- Push-pull rod in a running robot's shin, from a motor's crank down to the heel.
- Ends: a bought rod end at each, with a male M8 × 1.25 stud reaching 42 mm from the ball's centre. A 4 mm jam nut lies on the stud, starting 23 mm from that centre.
- Ball centres: 368 mm apart, adjustable when fitted.
- Load: ±2.1 kN, reversing at each step. This is the drive's 85 N m peak on the lever's shortest effective length, 40 mm.
- The rod swings with the leg, so mass counts.
- Dust and an occasional knock from road grit.
- 40 a year.

A slender rod in compression fails by buckling, so that sets the diameter. Over 368 mm between the balls, a 12 mm aluminium bar buckles at π²EI/L² = 5.3 kN, 2.5 times the load. At 10 mm it would be 2.6 kN, which is too close, and only 1 mm of wall would be left round the M8 thread. At 12 mm the wall is 2 mm, and the tension there is 2100/63 = 33 MPa.

The length follows from the ends. Each jam nut finishes 27 mm from its ball, so the bar is 368 − 54 = 314 mm long. Each stud then enters 15 mm, and I tap 19 mm deep to leave room for adjustment. Half a turn of a rod end moves its ball by 0.6 mm.

Steel would be stiffer at the same size but nearly three times as heavy. Drawn 7075 bar needs no turning: saw it, tap both ends and anodise it black.

CAD program (build123d, mm):

```python
"""Long ankle rod."""

from build123d import *

SHIN = 455
PITCH = {2: 0.4, 2.5: 0.45, 3: 0.5, 4: 0.7, 5: 0.8, 6: 1, 8: 1.25}
Z = Vector(0, 0, 1)
CUT = Mode.SUBTRACT
BELOW = (Align.CENTER, Align.CENTER, Align.MAX)


def disc(r, u=0.0, v=0.0):
    return Face(Wire.make_circle(r, Plane((u, v, 0))))


def upright(face, z0, z1, mode=Mode.ADD):
    """Extrudes a plan (x, y)."""
    extrude(Plane.XY.offset(z0) * face, z1 - z0, dir=Z, mode=mode)


def bored(places, d, depth):
    with Locations(*places):
        Cylinder(d / 2, depth, align=BELOW, mode=CUT)


def tapped(places, m, depth):
    """A blind thread, drilled two pitches deeper."""
    bored(places, m, depth)
    bored(places, m - PITCH[m], depth + 2 * PITCH[m])


ANKLE_DRIVES = {"upper": (-87, 1), "lower": (-165, -1)}  # height in the shin, and the side that the crank is on
ROD_D = 12
ROD_START = 27


def tapped_rod(d, length, m, depth):
    with BuildPart() as rod:
        upright(disc(d / 2), 0, length)
        tapped([Pos(0, 0, length), Rot(180, 0, 0)], m, depth)
    return rod.part


which = "upper"

result = tapped_rod(ROD_D, SHIN + ANKLE_DRIVES[which][0] - 2 * ROD_START, 8, 19)
```
